- Carries a robot's helmet and camera on the servo that nods the head.
- Datum: the nodding axis, at the head's middle plane.
- Servo output: faces left, 27 mm left of the middle plane, 34 mm across. It has a 16 mm recess and six M3 threads on a 25 mm circle.
- Helmet: a flat web whose rear face stands 48 mm ahead of the axis. Two M3 screws come through it from the front, 14 mm either side of the middle and 94 mm up.
- Camera: two more M3 through the same web, 14 mm either side and 59 mm up.
- The head weighs about 2 kg, and the servo gives up to 7 N m.
- The camera's view must not shift against the servo.
- One for each of 100 robots a year.

The drive comes from the left and the load sits in front, so two plates at right angles are needed. Cut from one 7075 block they have no joint that could slip and turn the camera. The outside is milled first, and the front plate is tapped in a jig.

The arm is 6 mm thick and lies flat on the servo's output, with a 2.5 mm spigot in the recess. It rises forward to the front plate, which is 52 mm high and 6 mm thick and reaches 24 mm past the middle, so that both pairs of screws find metal. Six millimetres is two diameters of thread for an M3.

At its narrowest the arm is about 30 mm wide. There 7 N m gives 7,000 / 900 = 8 MPa, so stiffness and thread depth set the thickness, not strength.

The part in CadQuery (millimetres):

```python
"""Head frame. An arm on the pitch servo, with a plate across its front."""

import math
import cadquery as cq

CLEAR = {2: 2.4, 2.5: 2.9, 3: 3.4, 4: 4.5, 5: 5.5, 6: 6.6, 8: 9, 10: 11}  # ISO 273
SINK = {2: 4.2, 2.5: 4.9, 3: 6.4, 4: 7.6, 5: 9.2, 6: 10.8, 8: 14, 10: 17}
PILOT, PILOT_PLAY = 2.5, 0.04  # height of a centring spigot, and what comes off its diameter


class NECK_SERVO:
    face, flange, recess, link_pcd, link = 7, 34, 16, 25, 3


class NECK_CRADLE:
    offset = 20


class HEAD_FRAME:
    t, front, foot, top, half = 6, 48, 52, 104, 24
    screws = [(-14, 94), (14, 94)]


class CAMERA:
    screws = [(-14, 59), (14, 59)]


def polar(x, y, r, angle):
    return x + r * math.cos(math.radians(angle)), y + r * math.sin(math.radians(angle))


def belt(plane, *wheels):
    """A belt that runs anticlockwise round circles (x, y, radius); it passes outside a circle of negative radius."""
    spans = []
    for (x0, y0, r0), (x1, y1, r1) in zip(wheels, wheels[1:] + wheels[:1]):
        angle = math.degrees(math.atan2(y1 - y0, x1 - x0) - math.acos((r0 - r1) / math.hypot(x1 - x0, y1 - y0)))
        spans.append((polar(x0, y0, r0, angle), polar(x1, y1, r1, angle), angle))
    wire = plane.moveTo(*spans[-1][1])
    for k, (x, y, r) in enumerate(wheels):
        before, after = spans[k - 1], spans[k]
        if r:
            sweep = (after[2] - before[2]) % 360 if r > 0 else -((before[2] - after[2]) % 360)
            wire = wire.threePointArc(polar(x, y, r, before[2] + sweep / 2), after[0])
        wire = wire.lineTo(*after[1])
    return wire.close()


def cable_hole(u):
    return round(0.65 * u.recess)


HEAD_FACE = NECK_CRADLE.offset + NECK_SERVO.face

f, u = HEAD_FRAME, NECK_SERVO

arm = belt(
    cq.Workplane("XZ", origin=(0, HEAD_FACE + f.t, 0)),
    (0, 0, u.flange / 2 + 1),
    (30, f.foot - 14, -14),
    (f.front, f.foot, 0),
    (f.front, f.top, 0),
    (f.front - f.t, f.top, 0),
    (6, 62, 18),
).extrude(f.t)

plate = (
    cq.Workplane("XY")
    .box(f.t, f.half + HEAD_FACE, f.top - f.foot, centered=False)
    .translate((f.front - f.t, -f.half, f.foot))
)

spigot = (
    cq.Workplane("XZ", origin=(0, HEAD_FACE, 0))
    .circle((u.recess - PILOT_PLAY) / 2)
    .extrude(PILOT)
)

frame = (
    arm.union(plate)
    .union(spigot)
    # screws and cable of the servo's output
    .faces(">Y")
    .workplane(origin=(0, 0, 0))
    .polarArray(u.link_pcd / 2, 0, 360, 6)
    .cboreHole(CLEAR[u.link], SINK[u.link], u.link + 0.2)
    .faces(">Y")
    .workplane(origin=(0, 0, 0))
    .hole(cable_hole(u))
    # screws through the front plate
    .faces(">X")
    .workplane(origin=(0, 0, 0))
    .pushPoints(f.screws + CAMERA.screws)
    .hole(3)
)

result = frame
```
